Each of the four wheels of a 570 g indoor competition car needs a tyre that grips a smooth mat, crosses 1 mm seams and is fitted by hand, 400,000 a year in all. The rim is 20 mm wide and 30.4 mm in diameter at its edges, with a 3 mm seat at each side of a middle ridge 32 mm in diameter; the wheel's centre must ride 28 mm above the floor, there is room for 26.5 mm of width, and a wheel carries about 2 N, or 10 N in a knock.

Hand fitting and grip both ask for a soft, stretchy material, so the tyre is TPE, injection moulded. It is hollow and open toward the rim, which saves material and lets the tread give over a seam.

The outside is 56 mm in diameter and 26 mm wide. Two beads of 29.2 mm stretch 4% onto the 30.4 mm seats. Their inner faces stand against the ridge, so the tyre can't wander sideways, and each sidewall ends 0.3 mm past the rim's edge.

The crown wall is 2.4 mm thick under the tread. Three rows of 16 lugs stand on it. The shoulder rows are shifted half a pitch from the crown row, so a lug is always near the floor and the wheel rolls evenly.

Four segments form the crown and draw off sideways. The tyre then hangs free on the ring that cores it, and can stretch as it is stripped. This avoids a collapsing core.

The model, in build123d:

```python
"""Tyre."""

from build123d import *

AXLE_Z = 28
TYRE_W = 26
TYRE_STRETCH = 1.2
RIM_D = 30.4
RIM_W = 20
LUGS = 16
TYRE_SKIN = [(20, 12.8), (23.6, 11), (25.7, 6.8), (26.4, 0)]
TYRE_ROOM = [(18.8, 10.4), (21.7, 9.1), (23.3, 5.8), (24, 0)]
SIDES = (-1, 1)


def polygon(points, r=0):
    with BuildSketch() as s:
        with BuildLine():
            Polyline(*points, close=True)
        make_face()
        if r:
            fillet(s.vertices(), r)
    return s.sketch if s.face().normal_at().Z > 0 else Sketch([-s.face()])


def turned(profile, places=(Location(),), mode=Mode.ADD):
    """Revolves (radius, height) points, or a sketch of them, about z at each place."""
    sketch = profile if isinstance(profile, Sketch) else polygon(profile)
    solid = revolve(Plane.XZ * sketch, Axis.Z, mode=Mode.PRIVATE)
    add([place * solid for place in places], mode=mode)


def tyre_wall(points):
    """Three arcs from sidewall to sidewall, through (radius, width) points at the sidewall, the shoulder, the tread's edge and the crown."""
    side, shoulder, edge, crown = points
    for s in SIDES:
        ThreePointArc(*((r, s * z) for r, z in (side, shoulder, edge)))
    ThreePointArc(edge, crown, (edge[0], -edge[1]))


r, bead, lip, w = RIM_D / 2 - TYRE_STRETCH / 2, RIM_W / 2 - 3, RIM_W / 2 + 0.3, TYRE_W / 2
with BuildSketch() as carcass:
    with BuildLine():
        tyre_wall(TYRE_SKIN)
        tyre_wall(TYRE_ROOM)
        for s in SIDES:
            ThreePointArc((TYRE_SKIN[0][0], s * TYRE_SKIN[0][1]), (17.2, s * (w - 0.7)), (RIM_D / 2, s * lip))
            Polyline((RIM_D / 2, s * lip), (r, s * (lip - 1)), (r, s * bead), (r + 2.6, s * bead), (r + 2.6, s * 9.4), (TYRE_ROOM[0][0], s * TYRE_ROOM[0][1]))
    make_face()
shoulder = [(20.3, w - 0.7), (20.3, w), (24.4, 11.9), (25.2, 9.8), (26.7, 9.2), (27.7, 4), (25.7, 4), (25, 6.8), (23.2, 10.5)]
crown = [(25.6, 4.3), (27.7, 4.3), (AXLE_Z, 1.5), (AXLE_Z, -1.5), (27.7, -4.3), (25.6, -4.3), (25.9, 0)]
pitch = 360 / LUGS
with BuildPart() as part:
    turned(carcass.sketch)
    rows = [(shoulder, 0.5, 0.52), ([(r, -z) for r, z in shoulder], 0.5, 0.52), (crown, 0, 0.56)]
    lugs = [Rot(0, 0, pitch * (phase - share / 2)) * revolve(Plane.XZ * polygon(section), Axis.Z, pitch * share, mode=Mode.PRIVATE) for section, phase, share in rows]
    add([Rot(0, 0, pitch * k) * lug for lug in lugs for k in range(LUGS)])

result = part.part
```
